The upper run of a rubber track sags between its end wheels. A replaceable runner has to carry it.

- The runner lies on a steel rail 25 mm wide and 400 mm long, with M5 threads at its middle and 170 mm to each side. Countersunk M5 × 16 screws are used.
- The taut track's inner face is 10 mm above the rail.
- Two rows of rubber horns hang from the track, 30 mm apart, and must pass on both sides.
- Between them the track has pockets 26 mm wide and 42 mm long, every 72 mm.
- The run weighs 8 kg; jolts bring 400 N. It slides at up to 0.6 m/s, both ways.
- Wet grit, no lubrication.
- 300 a year.

Rubber slides on it wet and gritty, with no grease, so the runner is HDPE, sawn from strip and screwed down for replacement. It is 10 mm thick, to meet the taut track, and 24 mm wide, which leaves 3 mm to the horns on each side.

The pockets are wider than the strip, so a short pad could drop into one. At 400 mm the strip always spans several of the 30 mm lands between them. Both ends slope at 45° over the full thickness, to lift each land on in either direction.

About 3,800 mm² of land bears on it, so 400 N gives 0.1 MPa. The three countersinks are cut deeper, which puts the screw heads 2 mm under the surface. That is the wear allowance.

The model, in FreeCAD:

```python
"""Slide strip."""

import math
import FreeCAD as App
import Part
from FreeCAD import Vector

CLEAR = {3: 3.4, 4: 4.5, 5: 5.5, 6: 6.6, 8: 9, 10: 11, 12: 13.5, 16: 17.5, 24: 26}
SUNK_HEAD = 11.2  # ISO 10642 M5
RAIL_L = 400
STRIP_W, STRIP_T, STRIP_WEAR, STRIP_RAMP, STRIP_SCREWS = 24, 10, 2, 45, (-170, 0, 170)


def sink(part, d, depth, places):
    """Holes in the open part, down from each place."""
    return part.cut([Part.makeCylinder(d / 2, depth, Vector(x, y, z - depth)) for x, y, z in places])


def countersink(part, places, deeper=0):
    """For M5, in the open part."""
    depth = (SUNK_HEAD - CLEAR[5]) / 2 + deeper
    return part.cut([
        Part.makeCone(CLEAR[5] / 2, SUNK_HEAD / 2 + deeper, depth, Vector(x, y, z - depth))
        for x, y, z in places
    ])


ramp = STRIP_T * math.tan(math.radians(STRIP_RAMP))
points = [(-RAIL_L / 2, 0), (RAIL_L / 2, 0), (RAIL_L / 2 - ramp, STRIP_T), (ramp - RAIL_L / 2, STRIP_T)]
profile = Part.makePolygon([Vector(-STRIP_W / 2, y, z) for y, z in points + points[:1]])
strip = Part.Face(profile).extrude(Vector(STRIP_W, 0, 0))
strip = sink(strip, CLEAR[5], STRIP_T, [(0, y, STRIP_T) for y in STRIP_SCREWS])
strip = countersink(strip, [(0, y, STRIP_T) for y in STRIP_SCREWS], STRIP_WEAR)

result = strip
Part.show(result)
```
